We need the element that senses overload in a 16 A breaker, 500,000 a year. Load current flows through it, and as it warms it must pull a small rod down to release the latch.

Measure from the edge of the steel bracket that holds it. The bracket is 6 mm wide and offers 5.5 mm of length behind that edge for welding. The flexible lead that feeds it is welded on at 22.7 mm, and the rod, 0.8 mm wire, at 25 mm. The rod must move 0.9 mm to trip. At 30 °C the breaker holds 18.1 A and trips within an hour at 23.2 A; each one is set individually. Plastic parts are close by, so the strip should trip at a rise of no more than 100 K.

A flat strip parted from clad stock is the cheapest form, and it leaves the weld areas plain. The side that expands more lies up, so heat bends the free end down.

I take a bimetal with a specific deflection of 20.8e-6 per kelvin. At 1.2 mm thick, the 0.9 mm stroke at 25 mm needs 0.9 x 1.2 / (20.8e-6 x 25²) = 83 K.

At 4.4 mm wide the section is 5.3 mm2. With 1.1 microohm metres, the 22.7 mm that carry current have 4.7 milliohm. They give 1.5 W at 18.1 A and 2.5 W at 23.2 A, and the trip point is set between the two. The free end has a stiffness of some 15 to 20 N/mm, so each newton at the rod costs less than 0.07 mm of stroke.

The length is 31.2 mm: 5.5 mm for the bracket, 25 mm to the rod and the rest beyond it.

The model, in OpenSCAD:

```openscad
// Bimetal. X runs from its welded end, so the bracket's edge is at x = 5.5; +Y is up, the side that expands more.

$fn = 96;

BIMETAL_L = 31.2;
BIMETAL_T = 1.2;
BIMETAL_W = 4.4;

translate([0, -BIMETAL_T / 2, -BIMETAL_W / 2])
    cube([BIMETAL_L, BIMETAL_T, BIMETAL_W]);
```
